Design the central body of an air-driven double-bellows pump for hot acid and ultrapure water, 5 to 180 °C. It joins both bellows to the two pipes. Datum: its centre, with the bellows axis horizontal.

- Bellows, one each side: bore 78 mm, flange 109 mm across, to be welded on. Springs clamp the flanges against you with 7.8 kN.
- Aluminium cylinders surround you with a 112.6 mm bore, which narrows to 111 mm round the bellows flanges.
- Four valve cases, a suction and a discharge one per side, each inside a bellows bore. Each has an M30 x 1.5 thread behind a 28 mm nose and goes in 16 mm deep, until the nose seats. Suction poppets close on you with a 45 degree cone, 12 to 18 mm across.
- Inlet tube: horizontal, 13 mm below the axis. Outlet tube: vertical, 22 mm to the inlet's side. Both have a 16 mm bore and a 23 mm root, for welding.

Gas must escape with the liquid. We need 800 a year.

Only unfilled fluoropolymer suits the liquid, so I turn the head from sintered PTFE rod, then mill the pockets and tap them. The disc is 109 mm across, like the flanges: in their 111 mm bore these can grow the 2 mm or so that 180 °C adds over the aluminium, and then just fill it. It is 30 mm thick, which leaves 3.5 mm each side of the 23 mm tube sockets.

Spigots 13 mm long carry the bellows. They are 0.04 mm oversize, to leave no crevice, and 1.5 mm chamfers on the disc make half of each weld vee. They also give depth for the 16 mm valve pockets, whose floors stay 4 mm clear of the 16 mm cross drillings.

Suction sits 13 mm below the axis and discharge 13 mm above, on opposite sides. That leaves 6.8 mm between the threads and 5.6 mm to the spigot's outside. One 15 mm bore joins each pair of valves through the head, with a 0.5 mm chamfer as the seat. The thread stops 3 mm above the floor, leaving room under the tap.

CAD program (CadQuery, mm):

```python
"""Pump head."""

import cadquery as cq

PUSH = 0.04  # welded spigots are pushed in so much oversize, to leave no crevice
REGISTER_D = 111
TUBE_BORE = 16
ROOT_D = 23
INLET_Y = -13
INLET_FROM = 36
OUTLET_X = 22
OUTLET_FROM = 30
HEAD_D = REGISTER_D - 2  # at 180 C, the bellows flanges, as wide as the head, have grown to fill the register
HEAD_AT, SPIGOT_AT, WELD_VEE = 15, 28, 1.5
SUCTION, DISCHARGE = (-INLET_Y, INLET_Y), (INLET_Y, -INLET_Y)
INLET_DRILL, OUTLET_DRILL = 72, 50
SEAT_AT = 12
SEAT_D = 15
SEAT_CHAMFER = 0.5
CASE_THREAD, CASE_PITCH, CASE_TAP = 30, 1.5, 13
BELLOWS_BORE = 78

head = (
    cq.Workplane("XY")
    .cylinder(2 * HEAD_AT, HEAD_D / 2)
    .edges("%CIRCLE")
    .chamfer(WELD_VEE)
    .union(cq.Workplane("XY").cylinder(2 * SPIGOT_AT, (BELLOWS_BORE + PUSH) / 2))
    .edges("<Z or >Z")
    .chamfer(0.5)
)

valve_bore = (
    cq.Workplane("XZ")
    .polyline(
        [
            (0, 0),
            (SEAT_D / 2, 0),
            (SEAT_D / 2, SEAT_AT - SEAT_CHAMFER),
            (SEAT_D / 2 + SEAT_CHAMFER, SEAT_AT),
            ((CASE_THREAD - CASE_PITCH) / 2, SEAT_AT),
            ((CASE_THREAD - CASE_PITCH) / 2, SPIGOT_AT - CASE_TAP),
            (CASE_THREAD / 2, SPIGOT_AT - CASE_TAP),
            (CASE_THREAD / 2, SPIGOT_AT),
            (0, SPIGOT_AT),
        ]
    )
    .close()
    .revolve(360, (0, 0), (0, 1))
    .mirror("XY", union=True)
)
for x, y in (SUCTION, DISCHARGE):
    head = head.cut(valve_bore.translate((x, y, 0)))

result = (
    head.copyWorkplane(cq.Workplane("ZY", origin=(-HEAD_D / 2, INLET_Y, 0)))
    .cboreHole(TUBE_BORE, ROOT_D, HEAD_D / 2 - INLET_FROM, INLET_DRILL)
    .copyWorkplane(cq.Workplane("ZX", origin=(-OUTLET_X, HEAD_D / 2, 0)))
    .cboreHole(TUBE_BORE, ROOT_D, HEAD_D / 2 - OUTLET_FROM, OUTLET_DRILL)
)
```
